Design the main member of a gripper finger; two identical fingers face each other. Measure from the finger's pivot, x toward the tips, z away from the gripper's centre line, which lies at z = −20.

- Pivot: a 6 mm pin, across a hub slot 17.2 mm wide. Two 4 mm side plates share that slot, one on each face of your part. The slot's floor lies at x = −15, up to z = 13, and the finger opens 32.6° from shut.
- Side plates: M4 screws at (44, 49) and (9, 30). One of them carries the closing lever.
- Gripping tip: goes over your part with a slot 8.4 mm wide, at full width as far as x = 174, M4 screws at (155, 4) and (162, −9). It ends at x = 226.

The lever brings 27 to 29 N m, the most when shut. An 8 kg load hangs 201 mm from the pivot and can pull sideways when the gripper is rolled over. Shut, the pair should still close round a 50 mm bar behind the tips. It works outdoors and gets knocked. 200 a year.

This finger swings and grips in one plane, so it is a laser-cut plate with a reamed pivot and tumbled edges. The hub slot leaves 9.2 mm between the side plates. I use 8 mm, which leaves room for coating. The tip's slot is the tighter fit: it leaves 0.2 mm a face, enough for a 0.08 mm coat on plate up to 8.2 mm thick, if the slot is masked when the tip is painted. Rolled 8 mm plate can come thicker than that, so it must be measured before it is cut.

The sideways load sets the material. Each finger carries 39 N. Just ahead of the side plates the lever is 132 mm, so the moment is 5.1 N m. About 16 mm of plate height remains there beside the window and a hole, which gives roughly 30 MPa, or 60 MPa if one finger takes the whole load. 7075-T6 has ample margin for knocks on top.

The plate bows outward, with its inner edge cut to a 39 mm radius. Two shut fingers leave room for a bar of about 90 mm. Fully open, the heel clears the hub behind the slot by 0.9 mm. A curved window and a short slot take out weight. Seven 3.5 mm holes follow the bow. The one at (138, 19.5) has 3 mm of wall on both sides. At (137, 18) it would leave only 1.4 mm to the window, which the laser can burn through in 8 mm plate.

CAD program (FreeCAD, mm):

```python
"""Finger. The pivot lies at x = 184, z = 20, and the gripper's centre line at z = 0."""

import math
import FreeCAD as App
import Part
from FreeCAD import Vector

CLEARANCE = {2.5: 2.9, 3: 3.4, 4: 4.5, 5: 5.5, 6: 6.6, 8: 9, 10: 11}
PIVOT_X = 184
PIVOT_Z = 20
FINGER_PIN = 6
FINGER_T = 8
KNUCKLE, BOW = (228, 69, 10), (226, 28, 48)
FINGER_SCREWS, TIP_SCREWS = [(228, 69), (193, 50)], [(339, 24), (346, 11)]


def outline(circles, y):
    """The face at y that a band takes anticlockwise round circles (x, z, radius); a negative radius is a hollow."""
    pairs = list(zip(circles, circles[1:] + circles[:1]))
    heading = [math.atan2(b[1] - a[1], b[0] - a[0]) + math.asin((a[2] - b[2]) / math.dist(a[:2], b[:2])) for a, b in pairs]
    touch = lambda c, t: Vector(c[0] + c[2] * math.sin(t), y, c[1] - c[2] * math.cos(t))
    edges = []
    for k, (a, b) in enumerate(pairs):
        swing = (heading[k] - heading[k - 1]) % math.tau - (math.tau if a[2] < 0 else 0)
        edges.append(Part.Arc(touch(a, heading[k - 1]), touch(a, heading[k] - swing / 2), touch(a, heading[k])).toShape())
        edges.append(Part.LineSegment(touch(a, heading[k]), touch(b, heading[k])).toShape())
    return Part.Face(Part.Wire(edges))


def slot(a, b, width, y):
    return outline([(*a, width / 2), (*b, width / 2)], y)


def holes(d, points):
    """A cylinder through the finger's thickness at each point (x, z)."""
    return [Part.makeCylinder(d / 2, FINGER_T, Vector(x, -half, z), Vector(0, 1, 0)) for x, z in points]


pivot, half = (PIVOT_X, PIVOT_Z), FINGER_T / 2
through = Vector(0, FINGER_T, 0)

finger = outline([(*pivot, 8), (243, 8, -39), (350, 10, 6), (339, 25, 7), (275, 5, 60), KNUCKLE, BOW], -half).extrude(through)
finger = finger.cut(outline([(244, 61, 3), (283, 4, -41), (327, 25.5, 3), (283, 4, 47)], -half).extrude(through))
finger = finger.cut(slot((208, 47), (226, 54), 6, -half).extrude(through))
finger = finger.cut(holes(FINGER_PIN, [pivot]))
finger = finger.cut(holes(CLEARANCE[4], FINGER_SCREWS + TIP_SCREWS))
finger = finger.cut(holes(3.5, [(253, 67), (277, 60), (300, 53), (322, 39.5), (274, 43), (296, 33), (317, 24)]))

result = finger
Part.show(result)
```
